A pawl in a switch drive needs a pivot that stands out from the rear of a 4.76 mm steel plate. The plate has a 12.2 mm hole and is open in front.

The pawl has a 12 mm bore and is 12.7 mm thick. It has to run between 7.2 and 19.9 mm behind the plate, where it meets both a trigger and a cam, and it must stay on the pin. It swings about 9° at each of 1,000 operations.

Two things limit the room. The trigger, 3.5 to 13 mm behind the plate, stops 15 mm from the pivot's axis, and its buffer then gives a little. The end of a crank pin sweeps over the pivot 29 mm behind the plate.

If the pawl holds against the full 80 N m, its tooth at 41.8 mm radius pulls with 80 / 0.0418 = 1.9 kN.

Indoor air, -25 to 40 °C; 3,000 a year.

The pawl has to run 7.2 mm off the plate, so the pin has a collar of that length between plate and pawl. The collar is a hexagon, 19 mm across flats, and holds a spanner while the M12 nut in front is tightened. Its corners reach 11 mm from the axis and leave 4 mm for the trigger's overrun.

The journal is 11.94 mm in diameter and 13 mm long, so the pawl has 0.3 mm of end play. A clip in a 9 mm groove keeps it on. The pin ends 23.4 mm behind the plate, well below the crank pin.

I turn it from C45 and zinc plate it. The trigger pulls 2.9 mm from the journal's root, where 1.9 kN x 2.9 mm = 5.5 N m gives 33 MPa. The moment is greatest at the plate, 1.9 kN x 10.1 mm = 19 N m, and the clamped collar has to carry it, as the 9.2 mm thread relief begins just inside the hole. The collar's 19 mm face stays seated round the 12.2 mm hole if the clamp is above 19 / 0.00335 = 5.7 kN. I tighten the nut to 30 N m, which gives about 30 / (0.2 x 0.012) = 12.5 kN and pulls the relief to 190 MPa; C45 yields above 300 MPa. The bore presses with 1,900 / (11.94 x 12.7) = 13 MPa on average and swings 9°, so I leave the journal unhardened.

The model, in OpenSCAD:

```openscad
// Pawl pin. z runs rearward from the thread's front end; the plate's rear face is at z = 21.15.

$fn = 96;

PLATE = 3.42;
HEAVY = 6.35;
LEVER_T = 9.53;
PLAY = 0.06;
NOSE_Y = 348;
STUD_L = 30;
PILLAR_L = 87;
BLACK_Y = -NOSE_Y;
REAR_Y = BLACK_Y - PLATE - STUD_L;
FRONT_Y = REAR_Y - PLATE - PILLAR_L;
PIN_AF = 19.05;
BUSH_T = 1.5;
CRANK_PIN_D = 12;
PAWL_T = 12.7;
LINK_GAP = 0.5;
STAND_OFF = 2 * BUSH_T + LINK_GAP;
TRIGGER_Y = FRONT_Y + STAND_OFF + LEVER_T;
PAWL_Y = TRIGGER_Y + LINK_GAP + HEAVY;
RELIEF = [9.2, 4.15];
CLIP = [9, 18.5, 1.1];  // DIN 6799, for a 12 mm shaft: groove, outside, thickness
eps = 0.01;

// Steps of a turned piece: diameter, length, chamfer (0.5 if not given)
M12_TAIL = [[12, 14, 1.2], RELIEF, [12, 3]];
PAWL_PIN = [
    each M12_TAIL,
    [22.2, PAWL_Y - PAWL_T - FRONT_Y, 1.6],
    [CRANK_PIN_D - PLAY, PAWL_T + 0.3],
    [CLIP[0], CLIP[2] + 0.1],
    [CRANK_PIN_D - PLAY, 2]
];

// Length of the first n steps
function length_of(steps, n) = n == 0 ? 0 : steps[n - 1][1] + length_of(steps, n - 1);

function is_groove(steps, k) =
    k > 0 && k < len(steps) - 1 && steps[k][0] < min(steps[k - 1][0], steps[k + 1][0]);

// Chamfer of step k on the side of its neighbour j
function chamfer_of(steps, k, j) =
    let (edge = len(steps[k]) > 2 ? steps[k][2] : 0.5)
    j < 0 || j >= len(steps) ? edge
    : !is_groove(steps, j) && steps[j][0] < steps[k][0] ? edge
    : 0;

// Corners [radius, z] of a turned piece; ends and shoulders are chamfered, flanks of grooves are not.
function contour(steps) = [
    for (k = [0 : len(steps) - 1])
        let (
            r = steps[k][0] / 2,
            z = length_of(steps, k),
            top = length_of(steps, k + 1),
            low = chamfer_of(steps, k, k - 1),
            high = chamfer_of(steps, k, k + 1)
        )
        each concat(
            low > 0 ? [[r - low, z], [r, z + low]] : [[r, z]],
            high > 0 ? [[r, top - high], [r - high, top]] : [[r, top]]
        )
];

module hexagon(across_flats) {
    circle(r = across_flats / 2 / cos(30), $fn = 6);
}

module turned(steps, across_flats) {
    length = length_of(steps, len(steps));
    intersection() {
        rotate_extrude()
            polygon(concat([[0, 0]], contour(steps), [[0, length]]));
        translate([0, 0, -eps])
            linear_extrude(length + 2 * eps)
                hexagon(across_flats);
    }
}

turned(PAWL_PIN, PIN_AF);
```
